- Keeps a compression spring straight between a swinging crank pin and a rocking seat in a switch mechanism.
- Datum: crank pin centre, 4.6 mm pin; lengths run towards the seat.
- Spring: 9.8 mm inside, 200 to 490 N. It pushes on a hardened ring, 8 x 14 x 1.2 mm, whose near face must sit 5.4 mm from the datum.
- Seat: 5 mm thick, with a slot of 8 x 2.2 mm. Its middle moves between 28 and 32.6 mm from the datum, and the guide must fill the slot's whole depth throughout.
- When the seat is at 28 mm, a case wall lies 7.8 mm beyond its middle.
- The crank's hub, 14.2 mm across, has its centre 12 mm from the pin.
- For assembly, a 2 mm wire must lock guide and seat together at 32.6 mm.
- 60,000 a year; greased, indoors.

Everything this piece does lies in one plane, so it is a flat stamping from 2 mm DC01 sheet, pierced and blanked, then zinc-plated.

The tongue is 7.6 mm wide. Its diagonal is 7.86 mm, which just passes the ring's 8 mm bore, and it slides in the seat's slot with 0.2 mm each side. It ends 35.6 mm from the pin. That is 0.5 mm past the seat's far face when the strut is longest, and about 0.2 mm short of the wall when it is shortest, so the length has little freedom.

Shoulders 13 mm wide carry the ring at 5.4 mm. With the corners rounded, some 8 mm² bear on it, about 60 MPa at 490 N. The ring spreads that load round the spring's end coil.

The eye is 4.8 mm for the 4.6 mm pin. The head round it has a 4.5 mm radius at its end, which leaves 2.1 mm of metal and clears the hub by 0.4 mm. The hole for the wire, at 32.6 mm, is 2.1 mm. A 2 mm hole would leave a 2 mm wire no clearance, and the zinc narrows the hole further, so the wire might not go in or draw out. At 2.1 mm, 0.01 mm of zinc on the hole's wall still leaves 0.08 mm. The wire passes through the seat too, so the seat's designer is asked to open its 2 mm hole to 2.1 mm.

The part in build123d (millimetres):

```python
"""Spring guide."""

from math import cos, dist, radians, sin
from build123d import *

DRAFT = 0.6
THROW = 90
CRANK_R = 12
GUIDE_T, GUIDE_W, GUIDE_HOLE, SHOULDER, KEEPER_D, SHIM = 2, 7.6, 4.8, 5.4, 2.1, (8, 14, 1.2)  # the keeper hole passes a 2 mm wire after plating
PIVOT_Y = 40


def polar(r, angle):
    return r * cos(radians(angle)), r * sin(radians(angle))


def both_halves(points):
    """Closes the upper half of an outline with its mirror image."""
    return points + [(x, -y, *r) for x, y, *r in reversed(points) if y]


def outline(points):
    """A polygon; a third number rounds that corner."""
    with BuildSketch() as sketch:
        with BuildLine():
            Polyline([p[:2] for p in points], close=True)
        make_face()
        for x, y, r in (p for p in points if len(p) == 3):
            fillet(sketch.vertices().sort_by_distance((x, y, 0))[0], r)
    return sketch.sketch


def pad(sketch, start, end, plane=Plane.XY, draft=DRAFT, mode=Mode.ADD):
    """Extrudes a sketch between two levels of a plane, narrowing by the draft."""
    base, way = plane.offset(start), plane.z_dir * (end - start)
    for face in sketch.faces():
        body = Solid.extrude(base * face, way)
        sides = [f for f in body.faces() if abs(f.normal_at().dot(base.z_dir)) < 0.5]
        add(body.draft(sides, Plane(base.origin, z_dir=way), draft) if draft else body, mode=mode)


CRANK = polar(CRANK_R, 90 + THROW / 2)
STRUT_L = dist(CRANK, (0, PIVOT_Y))
GUIDE = both_halves([(-4.5, 4.5, 4.4), (1.6, 4.5, 1), (3, SHIM[1] / 2 - 0.5, 1), (SHOULDER, SHIM[1] / 2 - 0.5, 0.5), (SHOULDER, GUIDE_W / 2), (STRUT_L + 3, GUIDE_W / 2, 1.5)])

with BuildPart() as guide:
    pad(outline(GUIDE), -GUIDE_T / 2, GUIDE_T / 2, draft=0)
    Hole(GUIDE_HOLE / 2)
    with Locations((STRUT_L, 0)):
        Hole(KEEPER_D / 2)

result = guide.part
```
